- Joins the two 6 m halves of a robot's floor rail end to end. Each half has one bar, and the two bars meet face to face.
- It lies across the rail, between two beams whose inner faces are 228 mm apart. Its upper edge lies 70 mm above the floor, and nothing stands below it.
- The halves must come apart for transport and return to the same alignment.
- The carriage's drive pushes along the rail with up to 8 kN.
- From mid-length, the upper edge also holds a cable chain's end with two M6 screws, at 44 and 76 mm, and an M5 earth screw at 0.
- 120 a year.

Two jobs are kept apart here: bolts pull the halves together, and dowels align them. The bar is S235 flat, 50 × 25 mm, sawn to 228 mm so that it fits between the beams and can be welded to them.

Three 13.5 mm holes at 70 mm pitch take M12 bolts. If they alone carried the drive's 8 kN, each would see 2.7 kN, which is small for an M12. Two reamed 12 mm holes lie midway between them. Bolt holes and dowel holes are made after welding, with the halves lined up, because welding would shift holes made earlier.

The 25 mm thickness leaves room for the M6 and M5 threads in the upper edge, each 12 mm deep. Both bars are the same piece, turned round.

The part in FreeCAD (millimetres):

```python
"""Splice bar."""

import FreeCAD as App
import Part
from FreeCAD import Vector

PITCH = {3: 0.5, 4: 0.7, 5: 0.8, 6: 1, 8: 1.25, 10: 1.5, 12: 1.75, 16: 2, 18: 1, 20: 2.5, 22: 1.5}
CLEAR = {3: 3.4, 4: 4.5, 5: 5.5, 6: 6.6, 8: 9, 10: 11, 12: 13.5, 16: 17.5}
TAP_DRILL = {3: 2.5, 4: 3.3, 5: 4.2, 6: 5, 8: 6.8, 10: 8.5, 12: 10.2, 16: 14, 18: 17, 20: 17.5, 22: 20.5}
POINT = 0.3
TUBE_W = 200
TUBE_Y = 214
TIE_H = 50
TIE_LENGTH = 2 * TUBE_Y - TUBE_W
SPLICE_T, SPLICE_PITCH, SPLICE_DOWEL = 25, 70, (12, 40)
CHAIN_Y = -60


def spaced(pitch, count, middle=0):
    return [middle + pitch * (k - (count - 1) / 2) for k in range(count)]


def drilled(x, diameter):
    """A hole through the thickness of the bar."""
    return Part.makeCylinder(diameter / 2, SPLICE_T + 2, Vector(x, 0, -1))


def tapped(point, thread, depth):
    """A blind threaded hole that goes down from point along -Y, with its pilot hole and drill point."""
    r, pilot = thread / 2, TAP_DRILL[thread] / 2
    end = depth + 2 * PITCH[thread]
    profile = [(0, 0), (r, 0), (r, -depth), (pilot, -depth), (pilot, -end), (0, -end - 2 * POINT * pilot), (0, 0)]
    wire = Part.makePolygon([point + Vector(u, v, 0) for u, v in profile])
    return Part.Face(wire).revolve(point, Vector(0, 1, 0), 360)


CHAIN_SCREW_Y = spaced(32, 2)
SPLICE_EARTH = (0, TIE_H / 2, SPLICE_T / 2)


def make_splice_bar():
    """Bolts and dowels join the halves of the rail. The bar is drawn lying on the face that meets the other bar, with its upper edge toward +Y."""
    bar = Part.makeBox(TIE_LENGTH, TIE_H, SPLICE_T, Vector(-TIE_LENGTH / 2, -TIE_H / 2, 0))
    cuts = [drilled(x, CLEAR[12]) for x in spaced(SPLICE_PITCH, 3)]
    cuts += [drilled(x, SPLICE_DOWEL[0]) for x in spaced(SPLICE_PITCH, 2)]
    cuts += [tapped(Vector(y - CHAIN_Y, *SPLICE_EARTH[1:]), 6, 12) for y in CHAIN_SCREW_Y]
    cuts.append(tapped(Vector(*SPLICE_EARTH), 5, 12))
    return bar.cut(cuts)


result = make_splice_bar()
Part.show(result)
```
